Where a cable conduit arrives at a robot's gripper, a standard block clamp with a 70 × 30 mm base and two M10 screws 45 mm apart must be held firmly. The clamp's centre lies 160 mm from the axis of the gripper's 114.3 mm steel neck, its base lies along the radius, and its 30 mm width starts at the front face of a steel foot disc 200 mm across. The conduit pulls with up to 120 N in changing directions, the disc has screws 30° to either side that need room for a key, and 300 are needed a year.

The clamp needs a flat seat on a radius, and steel to weld to lies on two sides: the neck and the foot disc. A strip standing on edge on the disc reaches both, and it stays thin between the two neighbouring screws.

The strip is 10 mm thick, 30 mm wide like the clamp, and 141 mm long. It runs from the neck's wall to 3 mm beyond the clamp's base. Welds along the disc and at the neck hold it. The neck is itself welded to the disc all round, with a bead about as wide as the tube's 5 mm wall. A square inner corner would land on that bead and keep the strip from seating on both, so the corner is cut off by 10 mm at 45°. The neck's weld runs through under it, with about 3 mm to spare.

The worst pull is square to its face. It acts 60 mm outside the disc's rim: 120 N × 60 mm / 500 mm³ = 14 MPa. Strength would allow less, but 10 mm gives the two M10 screws nearly a full diameter of thread, so no nuts are needed.

S235 is laser-cut flat, with the outer corners rounded by 6 mm so that they don't catch a hose. The threads are tapped before welding.

CAD program (CadQuery, mm):

```python
"""Clamp lug, drawn lying flat. The origin is under the clamp's centre, 160 from the neck's axis; X points away from the neck,
the edge at y = 15 stands on the foot disc, and the clamp sits on the face at z = 10."""

import cadquery as cq

GRIP_T = 10
GRIP_NECK_D = 114.3
BLOCK_CLAMP = (70, 48, 30, 8)
CLAMP_R = 160
CLAMP_SCREWS = [(22.5, 0), (-22.5, 0)]
CLAMP_SCREW_M = 10

long, _, wide, _ = BLOCK_CLAMP
x0 = GRIP_NECK_D / 2 - CLAMP_R
x1 = long / 2 + 3

blank = (
    cq.Workplane("XY", origin=(x0, 0, 0))
    .box(x1 - x0, wide, GRIP_T, centered=(False, True, False))
    .edges("|Z and >X")
    .fillet(6)
    .edges("|Z and <X and >Y")
    .chamfer(10)  # the weld between neck and disc runs through under it
)

# Tapped holes
result = (
    blank.faces(">Z")
    .workplane(origin=(0, 0, GRIP_T))
    .pushPoints(CLAMP_SCREWS)
    .hole(CLAMP_SCREW_M)
)
```
